At the back of a robot's base, a steel connector plate closes the cable room. Design the seal between the two, for IP54 in a dusty welding shop. The plate is 4 mm thick, 132 mm wide and 134 mm high, with 6 mm corners. Take its centre as the datum.

The base has a milled face behind it, with a window 92 mm wide and 110 mm high, with 8 mm corners. The window is centred 2 mm below the datum. Six M5 screws clamp the plate. They stand 57 mm to either side, at heights of −57, 0 and +57 mm. The plate comes off for service and goes back on, so the seal must survive that in one piece. It sees some oil and grease. The volume is 400 a year.

A flat frame suits two flat faces and needs no groove in either. I cut it from 1 mm NBR sheet, which stands oil and grease, on a steel-rule die. One stroke makes the outline, the window and all six holes.

The outline follows the plate, so the edges show if it lies crooked. The opening follows the base's window, 92 × 110 mm and 2 mm below centre. That leaves a band of 10 mm at the bottom, the narrowest side, and 14 mm at the top.

The six 5.5 mm holes lie inside the frame, so the screws hold it in place while the plate goes on. There are 8 mm of rubber between each hole and the window. Tightened, the sheet is meant to go down to 0.8 mm, a squeeze of a fifth.

The model, in CadQuery:

```python
"""Plate gasket, as cut. The origin is at the plate's centre, and y points down."""

import cadquery as cq

CLEARANCE = 5.5  # M5
WINDOW_HALF = 46
WINDOW_Z = (20, 130)
PLATE_SIZE, PLATE_Z = (132, 134), 77
GASKET_SHEET = 1  # as cut
PLATE_SCREWS = [(y, z) for y in (-57, 57) for z in (-57, 0, 57)]

window = (
    cq.Workplane("XY", origin=(0, PLATE_Z - sum(WINDOW_Z) / 2, 0))
    .rect(2 * WINDOW_HALF, WINDOW_Z[1] - WINDOW_Z[0])
    .extrude(GASKET_SHEET)
    .edges("|Z")
    .fillet(8)
)

gasket = (
    cq.Workplane("XY")
    .rect(*PLATE_SIZE)
    .extrude(GASKET_SHEET)
    .edges("|Z")
    .fillet(6)
    .cut(window)
)

screw_holes = cq.Workplane("XY").pushPoints(PLATE_SCREWS).circle(CLEARANCE / 2).extrude(GASKET_SHEET)

result = gasket.cut(screw_holes)
```
